- Hollow pinion shaft at the end of a robot's forearm. Datum: the forearm's end face, x = 0, positive toward the wrist.
- Two ball bearings 25 × 47 × 12, at x = 0 to 12 and 44.3 to 56.3.
- Between them a shaft seal for a 28 mm track, at x = 14 to 21.
- Bevel gear: bore 25, back face at x = 58.
- Sliding coupling: bore 25, x = −27 to −2.
- A 12 mm shaft turns inside at its own speed, on a ball bearing 12 × 21 × 5 at x = −42 to −37 and a needle bearing 12 × 18 × 16 at x = 55 to 71.
- Room: x = −48 to 72.5.
- 7.2 N m peak, 5,000 rpm, semi-fluid grease at the gear. 300 a year.

The seal wants 28 mm where everything else wants 25, so plain shafting won't do. The sleeve is turned from thick-walled C45 tube, 116.5 mm long.

The 28 mm collar fills the whole gap between the bearings. It spaces their inner rings and serves as the seal's track, for which it is induction hardened and ground. The rest stays soft, so bores and key seats are easy to cut. The collar's rear edge is a step 1.5 mm high; left square, it would cut the seal's lip as the sleeve is pushed in from the wrist's side. A full lead-in would cost the rear bearing its shoulder, as the corner of its inner ring already takes 0.6 to 1 mm of the step. So that edge is polished and rounded to a radius of 0.2 mm at most, which leaves the ring at least 0.3 mm of flat to stand on. The sleeve then goes in with a tapered fitting sleeve, slipped over its 25 mm rear end and up against the collar; the thick end, 28.2 mm, carries the lip over the edge.

Inside, a 21 mm seat takes the ball bearing and an 18 mm seat the needle bearing; the 17 mm bore between them clears the inner shaft by 2.5 mm. The thinnest wall, about 1.6 mm, lies under the gear's key seat, where the needle bearing's bore passes. At 7.2 N m that is enough. Outside grooves take snap rings behind the rear bearing and in front of the front one.

The part in FreeCAD (millimetres):

```python
"""J5 pinion sleeve. It lies along z, toward the wrist; the forearm's end face, x = 0 in the brief, is at z = 1425."""

import FreeCAD as App
import Part
from FreeCAD import Vector
import math

FOREARM = 1830
PLAY = 0.04
K5 = 0.01
SLIP = 0.02  # play of a bearing ring that slides home
TUBE_X = (215, 1425)
J5_TUBE_D, J5_TUBE_WALL = 25, 4
COUPLING_L = 25
FLOAT = 1
BELT_CENTRES = 295
GEAR_BACK = 36
TUBE_GEAR_BACK = 52
BEARINGS = {"6005": (25, 32, 47, 12), "6801": (12, 14.9, 21, 5)}  # bore, inner ring, outside, width; all sealed
FLAT_KEY = (5, 3, 10, 1.9)  # DIN 6885: wide, high, long, deep; deep: its seat in the shaft
FEATHERS = {J5_TUBE_D: (5, 3, 20, 1.9)}
SNAP_RINGS = {25: (24.2, 28.8, 1.2), 21: (21.6, 18.1, 1)}  # groove, rim, t; flat wire snap rings without lugs, by their shaft or bore
SHIM = 0.5
NEEDLE_W = 16


def keyed(d, key, z):
    """A key in its seat in a shaft along z, toward +x."""
    wide, high, long, deep = key
    x, r, s = d / 2 - deep, wide / 2, (long - wide) / 2
    a, b = Vector(x, -r, z - s), Vector(x, -r, z + s)
    c, e = Vector(x, r, z + s), Vector(x, r, z - s)
    slot = Part.Wire([
        Part.LineSegment(a, b).toShape(),
        Part.Arc(b, Vector(x, 0, z + long / 2), c).toShape(),
        Part.LineSegment(c, e).toShape(),
        Part.Arc(e, Vector(x, 0, z - long / 2), a).toShape(),
    ])
    return Part.Face(slot).extrude(Vector(high, 0, 0))


def snap_groove(d, z):
    """For the snap ring that stands on z."""
    groove, rim, t = SNAP_RINGS[d]
    base, wide = Vector(0, 0, z - 0.05), t + 0.1
    if groove > d:
        return Part.makeCylinder(groove / 2, wide, base)
    return Part.makeCylinder(groove / 2 + 2, wide, base).cut(Part.makeCylinder(groove / 2, wide, base))


TUBE_BEARING_W = BEARINGS["6005"][3]
CROSS_X = FOREARM - BELT_CENTRES
FRONT_BEARING_X = CROSS_X - TUBE_GEAR_BACK - SHIM - SNAP_RINGS[J5_TUBE_D][2]  # its front face
CARRIER_SEAL = (28, 40)
PINION_BEARING_X = 1383
J5_MOUTH = TUBE_X[1] - SNAP_RINGS[J5_TUBE_D][2] - FLOAT
J5_ENDS = (PINION_BEARING_X - 3, CROSS_X - GEAR_BACK - 2.5)
J5_SNAPS = (TUBE_X[1] - SNAP_RINGS[J5_TUBE_D][2], FRONT_BEARING_X)
J5_KEY_X = CROSS_X - TUBE_GEAR_BACK + 6.5
NEEDLE_D, STUB_LEAD = 18, (0.4, 1.5)

PINION_SEAT, PINION_NEEDLE_X = BEARINGS["6801"][2], J5_ENDS[1] - NEEDLE_W - 0.5
PINION_SNAP_X = PINION_BEARING_X - SNAP_RINGS[PINION_SEAT][2]
COLLAR_EDGE = 0.2  # radius at most, polished: the rear edge passes the seal's lip, and the rear bearing needs the flat inside it


def make_j5_pinion_sleeve():
    rear, front = J5_ENDS
    drop, lead = STUB_LEAD
    step = J5_MOUTH + FLOAT + 0.5
    seat, slide = (J5_TUBE_D + K5) / 2, (J5_TUBE_D - PLAY) / 2
    collar_r, collar_z = CARRIER_SEAL[0] / 2, TUBE_X[1] + TUBE_BEARING_W
    bearing_r = (PINION_SEAT + SLIP) / 2
    bore_r, needle_r = J5_TUBE_D / 2 - J5_TUBE_WALL, NEEDLE_D / 2

    # (radius, z), from the collar's rear edge round to it again
    profile = [
        (collar_r - COLLAR_EDGE, collar_z),
        (seat, collar_z),
        # eased to a sliding fit in the coupling
        (seat, step + 0.4),
        (slide, step),
        (slide, rear + lead),
        (J5_TUBE_D / 2 - drop, rear),
        # bores, with a lead-in at each end
        (bearing_r + 0.3, rear),
        (bearing_r, rear + 0.3),
        (bearing_r, PINION_BEARING_X + BEARINGS["6801"][3]),
        (bore_r, PINION_BEARING_X + BEARINGS["6801"][3]),
        (bore_r, PINION_NEEDLE_X),
        (needle_r, PINION_NEEDLE_X),
        (needle_r, front - 0.3),
        (needle_r + 0.3, front),
        # the gear's end
        (J5_TUBE_D / 2 - drop, front),
        (seat, front - lead),
        (seat, FRONT_BEARING_X - TUBE_BEARING_W),
        (collar_r, FRONT_BEARING_X - TUBE_BEARING_W),
        (collar_r, collar_z + COLLAR_EDGE),
    ]
    points = [Vector(r, 0, z) for r, z in profile]
    # rounds the rear edge
    inset = COLLAR_EDGE * (1 - math.sqrt(0.5))
    edge = Part.Arc(points[-1], Vector(collar_r - inset, 0, collar_z + inset), points[0]).toShape()
    outline = Part.Wire(Part.makePolygon(points).Edges + [edge])
    sleeve = Part.Face(outline).revolve(Vector(0, 0, 0), Vector(0, 0, 1), 360)

    for x in J5_SNAPS:
        sleeve = sleeve.cut(snap_groove(J5_TUBE_D, x))
    for key, x in ((FLAT_KEY, J5_KEY_X), (FEATHERS[J5_TUBE_D], J5_MOUTH - COUPLING_L / 2)):
        sleeve = sleeve.cut(keyed(J5_TUBE_D, key, x))
    return sleeve.cut(snap_groove(PINION_SEAT, PINION_SNAP_X))


result = make_j5_pinion_sleeve()
Part.show(result)
```
